Design the body of a sealed 50 W garden spotlight, 50,000 a year. Datum is the tilt axis where it crosses the beam's centreline. Bracket ears 62.6 mm apart inside clamp the body there with M4 screws reaching 6.8 mm in. Inside go a lampholder, 27 mm across, on two M3 screws 18 mm apart, and a GU10 lamp 50 mm across; from holder back to lamp front is 61.1 mm. In front, a 98 mm bezel bolts on with four M4 screws on an 85 mm circle and has a recess 5 mm deep. A gasket of 75.6 mm outside diameter needs 10.5 mm between its seat and the recess's roof, and holds the glass 6.7 mm above the seat. With glass and gasket out, fingertips must grip the lamp's rim. At the rear an 8 mm cord enters through an M16 × 1.5 gland with a 14.3 mm bush. The body must be earthed, reach IP66 and shed the lamp's heat.

Heat and earthing call for metal, and the volume for die casting: aluminium A380 with walls of about 2.5 mm, powder coated except on threads and the earth boss.

The bezel's recess gives 5 mm of the gasket's 10.5 mm, so the seat is turned 5.5 mm deep into the flange, 70.5 mm ahead of the axis. Holder posts 14.1 mm ahead of the axis bring the lamp's front to 75.2 mm. That is 2 mm short of the glass, and 4.7 mm above the bare seat for fingertips. The 76 mm seat leaves them 13 mm all round.

Every hole into the lamp room is a possible leak. The pivot holes are blind, in bosses that run down to the floor, and the bezel screws lie outside the seat. The cord passes a stuffing box whose drill point forms the bush's conical seat.

Flat pads 62.2 mm apart meet the ears. They undercut the die below the body's step, so two slides form them.

The part in FreeCAD (millimetres):

```python
"""Housing."""

import FreeCAD as App
import Part
from FreeCAD import Vector
from math import radians, sin, tan

WALL = 2.5
DRAFT = 2
REAR_Z, STEP_Z, FLANGE_Z = -9, 14, 76
REAR_D, NECK_D, STEP_D, BODY_D = 55, 60, 64, 70
FLANGE_D, FLANGE_T, FLANGE_EDGE = 97, 5.5, 2
SEAM = 0.4  # the flange's broken edge, at the seam with the bezel
FLOOR_Z = REAR_Z + WALL
SEAT_D, SEAT_DEPTH, SEAT_CORNER, SEAT_LEAD = 76, 5.5, 0.4, 1
SEAT_Z = FLANGE_Z - SEAT_DEPTH
HAUNCH = 5.5  # under the flange, to keep the wall round the seat
PAD_D, PAD_X, PAD_H = 10, 31.1, 4  # flat pads for the bracket's ears
BOSS_W, BOSS_Z = 8, 4.5  # bosses for the pivot and earth screws
BOSS_R = 21  # centre of the pivot bosses' round ends
EARTH_R = 13  # near enough to the axis for a 28 mm collet nut to follow drill and tap into the cup
POST_D = 6.5  # lampholder posts
ENTRY_Y, ENTRY_BOSS_D, ENTRY_T, ENTRY_HOLE = 16, 21, 15.5, 9  # the cord's stuffing box in the rear wall
PIVOT_TAP = (4, 0.7, 8.5, 10.5)
POST_TAP = (3, 0.5, 7.5, 9)
EARTH_TAP = (4, 0.7, 8, 9.5)
ENTRY_TAP = (16, 1.5, 8.5, 12)  # M16 x 1.5 cable entry; the drill's point is the seat of the gland's bush
FACE_THREAD = 4
SCREWS, SCREW_R = 4, 42.5
FOOT_T = 8.5
FOOT_SQUEEZE = 1.8
LENS_Z = SEAT_Z + FOOT_T - FOOT_SQUEEZE
LAMP_L = 48.5
HOLDER_H = 15.6
HOLDER_PITCH = 18
HOLDER_RECESS = 3
HOLDER_FACE = HOLDER_H - HOLDER_RECESS
LAMP_GAP = 2  # to the glass
POST_Z = LENS_Z - LAMP_GAP - LAMP_L - HOLDER_FACE
SLOPE = tan(radians(DRAFT))
POINT = tan(radians(31))  # of a 118 degree drill
ORIGIN, UP = Vector(0, 0, 0), Vector(0, 0, 1)
POSTS = [App.Placement(Vector(side * HOLDER_PITCH / 2, 0, POST_Z), App.Rotation()) for side in (1, -1)]
PIVOTS = [App.Placement(Vector(side * PAD_X, 0, 0), App.Rotation(Vector(0, 1, 0), side * 90)) for side in (1, -1)]
EARTH = App.Placement(Vector(0, -EARTH_R, BOSS_Z), App.Rotation())
ENTRY = App.Placement(Vector(0, ENTRY_Y, REAR_Z), App.Rotation(Vector(1, 0, 0), 180))


def half_section(*corners):
    """A section to revolve about z, through corners (r, z) or (r, z, fillet radius)."""
    points = [Vector(c[0], 0, c[1]) for c in corners]
    edges = []
    last = points[0]
    for i in range(1, len(corners)):
        point = points[i]
        if len(corners[i]) == 3:
            radius = corners[i][2]
            back = (points[i - 1] - point).normalize()
            ahead = (points[(i + 1) % len(points)] - point).normalize()
            half_angle = back.getAngle(ahead) / 2
            inward = (back + ahead).normalize()
            start = point + back * (radius / tan(half_angle))
            middle = point + inward * (radius / sin(half_angle) - radius)
            end = point + ahead * (radius / tan(half_angle))
            edges.append(Part.LineSegment(last, start).toShape())
            edges.append(Part.Arc(start, middle, end).toShape())
            last = end
        else:
            edges.append(Part.LineSegment(last, point).toShape())
            last = point
    edges.append(Part.LineSegment(last, points[0]).toShape())
    return Part.Face(Part.Wire(edges))


def blind_hole(thread, pitch, tapped, drilled):
    """A tapped hole with its drill point, from z = 0 downward."""
    drill = (thread - pitch) / 2
    return half_section((0, 0), (thread / 2, 0), (thread / 2, -tapped), (drill, -tapped), (drill, -drilled),
                        (0, -drilled - drill * POINT)).revolve(ORIGIN, UP, 360)


def root_width(width, height):
    """The width at its root of a drafted boss, from the width at its top."""
    return width + 2 * height * SLOPE


def round_boss(x, y, width, height):
    """A drafted round boss on the floor."""
    return Part.makeCone(root_width(width, height) / 2, width / 2, height, Vector(x, y, FLOOR_Z))


def wall_boss(distance, width, height, angle):
    """A drafted boss on the floor, from a round end at distance from the axis out into the wall.

    It runs toward -y, turned by angle about z.
    """
    root = root_width(width, height)
    round_end = Part.makeCone(root / 2, width / 2, height, ORIGIN, UP, 180)
    section = Part.makePolygon([Vector(-root / 2, 0, 0), Vector(root / 2, 0, 0), Vector(width / 2, 0, height),
                                Vector(-width / 2, 0, height), Vector(-root / 2, 0, 0)])
    run = Part.Face(section).extrude(Vector(0, -width, 0))
    boss = round_end.fuse(run).removeSplitter()
    return boss.translated(Vector(0, -distance, FLOOR_Z)).rotated(ORIGIN, UP, angle)


def housing_room():
    """The inside of the cup, less its bosses."""
    mouth = (BODY_D + 1) / 2 - WALL
    room = half_section((0, FLOOR_Z), (REAR_D / 2 - WALL, FLOOR_Z, 1), (NECK_D / 2 - WALL, STEP_Z + WALL, 1),
                        (STEP_D / 2 - WALL, STEP_Z + WALL, 1), (mouth, FLANGE_Z),
                        (0, FLANGE_Z)).revolve(ORIGIN, UP, 360)
    # Two pivot bosses run down the wall to the floor
    boss_h = BOSS_Z - FLOOR_Z
    bosses = [wall_boss(BOSS_R, BOSS_W, boss_h, angle) for angle in (90, -90)]
    # Lampholder posts and earth boss
    post_h = POST_Z - FLOOR_Z
    bosses += [round_boss(side * HOLDER_PITCH / 2, 0, POST_D, post_h) for side in (1, -1)]
    bosses.append(round_boss(0, -EARTH_R, BOSS_W, boss_h))
    # Boss round the stuffing box
    bosses.append(wall_boss(ENTRY_Y, ENTRY_BOSS_D, ENTRY_T - WALL, 180))
    for boss in bosses:
        room = room.cut(boss)
    floor = min(room.Faces, key=lambda face: face.CenterOfMass.z)
    roots = [wire for wire in floor.Wires if not wire.isSame(floor.OuterWire)]
    return room.makeFillet(1, [edge for root in roots for edge in root.Edges])


def housing_cup():
    """The cup with its cast features, before the seat and the holes are cut."""
    under = FLANGE_Z - FLANGE_T
    cup = half_section((0, REAR_Z), (REAR_D / 2, REAR_Z, 2.5), (NECK_D / 2, STEP_Z, 0.8), (STEP_D / 2, STEP_Z, 1.2),
                       (BODY_D / 2, under - HAUNCH, 3), (BODY_D / 2 + HAUNCH, under, 1.5), (FLANGE_D / 2, under, FLANGE_EDGE),
                       (FLANGE_D / 2, FLANGE_Z - SEAM), (FLANGE_D / 2 - SEAM, FLANGE_Z),
                       (0, FLANGE_Z)).revolve(ORIGIN, UP, 360)
    pad = Part.makeCone(PAD_D / 2 + 1, PAD_D / 2, PAD_H, Vector(0, 0, -PAD_H))
    for place in PIVOTS:
        cup = cup.fuse(pad.transformed(place.toMatrix()))
    return cup.cut(housing_room())


seat = half_section((0, SEAT_Z), (SEAT_D / 2, SEAT_Z, SEAT_CORNER), (SEAT_D / 2, FLANGE_Z - SEAT_LEAD),
                    (SEAT_D / 2 + SEAT_LEAD, FLANGE_Z), (0, FLANGE_Z)).revolve(ORIGIN, UP, 360)
face_hole = Part.makeCylinder(FACE_THREAD / 2, FLANGE_T + 1, Vector(SCREW_R, 0, FLANGE_Z - FLANGE_T - 1))
entry_hole = Part.makeCylinder(ENTRY_HOLE / 2, ENTRY_T, Vector(0, ENTRY_Y, REAR_Z))

housing = housing_cup().cut(seat)
for i in range(SCREWS):
    housing = housing.cut(face_hole.rotated(ORIGIN, UP, i * 360 / SCREWS))
housing = housing.cut(entry_hole)
for places, tap in ((PIVOTS, PIVOT_TAP), (POSTS, POST_TAP), ([EARTH], EARTH_TAP), ([ENTRY], ENTRY_TAP)):
    for place in places:
        housing = housing.cut(blind_hole(*tap).transformed(place.toMatrix()))

result = housing
Part.show(result)
```
